A needle of 1/16 in (1.6 mm) is gripped at any depth by a plastic ferrule at the end of a guide tube. Your piece closes that ferrule and leads the needle out.

Datum: the guide's flat end. The ferrule stands on it: 4.5 mm across, a 1 mm foot, then a 60 degree cone round the needle. A cap nut, M8 x 1 with a 7 mm core, draws your piece toward the guide. When it is tight, your piece's rear face is 1.7 mm from the datum. The nut's end wall is 1.5 mm thick round a 5.6 mm hole, and a rim stands 2 mm further out.

The needle may pull or push with 50 N. It is changed by hand and threaded in from either end. Solvents run down it. We build 40 a year.

Everything here is round and on one axis, so it is turned from 303 bar, which cuts cleanly and stands the solvents.

The rear end has a 60 degree hollow cone, the same angle as the ferrule. It is 3.7 mm wide at the mouth and narrows to the 1.7 mm needle bore. Drawn toward the guide by the nut, it squeezes the ferrule inward onto the needle, wherever the needle stands.

A flange, 6.8 mm across and 1.3 mm thick, passes the nut's 7 mm core and bears on its end wall. To hold 50 N at a friction of 0.1, the ferrule must press on the needle with 500 N in all, and for that the cone needs a push of about 360 N. With the needle's own 50 N, the ring between 6.8 and 5.6 mm (11.7 mm²) sees 35 MPa; 303 yields at about 200 MPa or more. The ferrule's grip at 50 N is to be tested.

The 5.5 mm body is free in the nut's hole, but the flange rubs on the nut's wall at about twice the cone's radius, steel on steel. So the piece turns with the nut and slides on the plastic ferrule, which is twisted a little as well as pressed: hold the needle while the nut is tightened, and look at the ferrule for wear when its grip is tested. The piece is 5.8 mm long overall and stands 1 mm out of the nut. The outlet opens to 2.6 mm, so a needle can also be threaded in from the front.

CAD program (CadQuery, mm):

```python
"""Sipper nozzle: z = 0 on its rear face, 1.7 from the guide's flat end when tight; z runs toward the outlet."""

from math import radians, tan
import cadquery as cq

LEAD_IN = 0.4  # default chamfer; this piece gives its own sizes
TUBE_D = 1.6
NEEDLE_FERRULE = (4.5, 1, 1.7, 60)
TUBE_WAY = TUBE_D + 0.1
NOZZLE_D, NOZZLE_L, NOZZLE_MOUTH, NOZZLE_FLANGE = 5.5, 5.8, 2.6, (6.8, 1.3)


def turned(profile):
    """Revolves (diameter, z) corners about z."""
    return cq.Workplane("XZ").polyline([(d / 2, z) for d, z in profile]).close().revolve(360, (0, 0), (0, 1))


def bevelled(d, z0, z1, first=LEAD_IN, last=LEAD_IN):
    """A round length, chamfered at the ends that are given a size."""
    return [*([(d - 2 * first, z0)] if first else []), (d, z0 + first), (d, z1 - last), *([(d - 2 * last, z1)] if last else [])]


def ferrule_cone(ferrule, d):
    """The corner at which a ferrule's cone has narrowed to d."""
    return d, ferrule[1] + (ferrule[0] - d) / 2 / tan(radians(ferrule[3] / 2))


def hollow_cone(ferrule, z):
    """From the tube's way to the mouth, at z, of the cone that drives a ferrule inward."""
    across, foot, seat, angle = ferrule
    return [(TUBE_WAY, z + ferrule_cone(ferrule, TUBE_WAY)[1] - seat), (across - 2 * (seat - foot) * tan(radians(angle / 2)), z)]


NOZZLE_PROFILE = [*bevelled(NOZZLE_FLANGE[0], 0, NOZZLE_FLANGE[1], 0.3, 0), *bevelled(NOZZLE_D, NOZZLE_FLANGE[1], NOZZLE_L, 0, 0.8)]
NOZZLE_BORE = [(NOZZLE_MOUTH, NOZZLE_L), (TUBE_WAY, NOZZLE_L - (NOZZLE_MOUTH - TUBE_WAY) / 2), *hollow_cone(NEEDLE_FERRULE, 0)]

result = turned(NOZZLE_PROFILE + NOZZLE_BORE)
```
